When a skate tows a machine, all the pull passes from its deck to its turntable through this pin: 12.2 kN rated, 27 kN at the motors' peak. Heights are from the underside of the turntable disc. The disc is 12 mm thick with a 25 mm bore, under a 2 mm skin with a 25.8 mm hole. In the deck, a bronze bush of 40 mm bore lies 2 to 22 mm below, and the pin turns in it. An electronics housing begins 32 mm below. An off-centre load tilts the disc by up to 0.64 degrees about a point 97 mm from the axis. The pin must allow that, yet keep the 7 kg turntable on when the skate is craned. Grit is sealed out; 300 are made a year.

The pull acts in the middle of the bush, 12 mm below the disc, and bends the pin where it enters the 25 mm bore. At peak that is 27,000 x 12 / 1,550 mm³ = 210 N/mm², so I choose 42CrMo4. The spigot is 25.07 mm, ground for a press fit, and its 13 mm length fills the disc's whole bore.

Tilting by 0.64 degrees shifts the pin 0.22 mm over the bush's 20 mm. I turn the journal to 39.65 mm, which gives 0.35 mm of play.

A circlip below the deck holds the turntable on. Its groove, 37.5 in diameter, leaves the clip 2.1 mm of lift. The tilt raises the clip's far edge by about 1.4 mm, so it stays unloaded in use. The pin ends 29.85 mm down, 2 mm above the electronics. Both ends have 1 mm chamfers.

The part in CadQuery (millimetres):

```python
"""Centre pin."""

import cadquery as cq

LEAD_IN = 0.5
DECK_TOP = 149
DECK_T = 20
DECK_Z = DECK_TOP - DECK_T
TABLE_TOP = 165
DISC_T = 12
SKIN_T = 2
DISC_Z = TABLE_TOP - SKIN_T - DISC_T
CENTRE_HOLE = 25
PIN_D = 40
PIN_PLAY = 0.35
PIN_PRESS = 0.07
PIN_SPIGOT = 13
CLIP_GROOVE_D = 37.5
CLIP_GROOVE_W = 1.85
CLIP_LIFT = 2
PIN_TAIL = 4
CLIP_DROP = DISC_Z - DECK_Z + CLIP_LIFT + CLIP_GROOVE_W

groove = (
    cq.Workplane("XY")
    .workplane(offset=-CLIP_DROP)
    .circle(PIN_D / 2)
    .circle(CLIP_GROOVE_D / 2)
    .extrude(CLIP_GROOVE_W)
)

pin = (
    cq.Workplane("XY")
    .circle((PIN_D - PIN_PLAY) / 2)
    .extrude(-(CLIP_DROP + PIN_TAIL))
    .union(
        cq.Workplane("XY")
        .circle((CENTRE_HOLE + PIN_PRESS) / 2)
        .extrude(PIN_SPIGOT)
    )
    .faces("<Z or >Z")
    .edges()
    .chamfer(2 * LEAD_IN)
    .cut(groove)
)

result = pin
```
